Two of these uprights, one on each side, hold a gearmotor on a small robot's lower deck and steady the deck above. Heights are from the lower deck's underside, on the upright's centreline.
- Gearmotor: lies on the lower deck, with two 3.1 mm holes for M3 bolts at heights 5.5 and 23 mm.
- Lower deck: 3 mm thick, give or take 0.7 mm, with an opening 13.2 mm long. The upright must lift this deck with up to 15 N.
- Upper deck: from 33 to 36 mm, with an opening 13.4 mm long. It is lowered over the uprights last.
- The openings take a thickness of up to 3.7 mm.
- Floor: 15.75 mm below the datum, of which 8 mm must stay free.
- Needed: 8,000 a year, for indoor use.

A flat T does the whole job, so I laser-cut it from 3 mm black acrylic sheet and need no bending. The stem is 13 mm wide and fits both decks. It ends 40 mm up, 4 mm above the upper deck, with 3.5 mm corner radii that help the deck on.

The head is 19 mm wide and bears under the lower deck with a 3 mm shoulder on each side. At 5.5 mm deep it leaves 10.25 mm to the floor. With 7.5 N on each shoulder the shear is only about 0.5 MPa. The real danger in acrylic is a sharp root, so a 1.2 mm round relief sits at each side of the neck.

The bolt holes are upright slots, 3.2 by 4.4 mm. They let the head be pushed up against a thick or thin deck before the bolts are tightened. A bolt can shift 0.7 mm each way in the slot and 0.05 mm in the gearmotor's hole, 0.75 mm in all, while the deck may be off by 0.7 mm. Slots of 4.2 mm would allow only 0.65 mm and miss the extremes by 0.05 mm.

The model, in CadQuery:

```python
"""Motor plate. A T whose head lies under the lower deck (y = 0) and whose tip stands through the upper one."""

import cadquery as cq

WHEEL_D = 60
AXLE_Z = WHEEL_D / 2
BOLT_HOLE = 3.2
BOX_W = 22.5
FIX_PITCH = 17.5
DECK_T = 3
DECK_GAP = 30
LOWER_TOP = AXLE_Z - BOX_W / 2  # the gearboxes lie on the lower deck
LOWER_Z = LOWER_TOP - DECK_T
UPPER_Z = LOWER_TOP + DECK_GAP
UPPER_TOP = UPPER_Z + DECK_T
PLATE_W, PLATE_PROUD, PLATE_CORNER = 13, 4, 3.5
PLATE_HEAD_W, PLATE_HEAD_H, PLATE_RELIEF = 19, 5.5, 1.2
PLATE_SLOT_L = 4.4  # the head is pushed up against a deck of any stock thickness before the bolts are drawn

head = (
    cq.Workplane("XY")
    .box(PLATE_HEAD_W, PLATE_HEAD_H, DECK_T, centered=(True, False, False))
    .translate((0, -PLATE_HEAD_H, 0))
    .edges("|Z and <Y")
    .fillet(PLATE_CORNER / 2)
)

plate = (
    cq.Workplane("XY")
    .box(PLATE_W, UPPER_TOP + PLATE_PROUD - LOWER_Z, DECK_T, centered=(True, False, False))
    .edges("|Z and >Y")
    .fillet(PLATE_CORNER)
    .union(head)
    .pushPoints([(-PLATE_W / 2, 0), (PLATE_W / 2, 0)])
    .circle(PLATE_RELIEF / 2)  # no sharp root in acrylic
    .cutBlind(DECK_T)
    .center(0, AXLE_Z - LOWER_Z)
    .rarray(1, FIX_PITCH, 1, 2)
    .slot2D(PLATE_SLOT_L, BOLT_HOLE, 90)
    .cutBlind(DECK_T)
)

result = plate
```
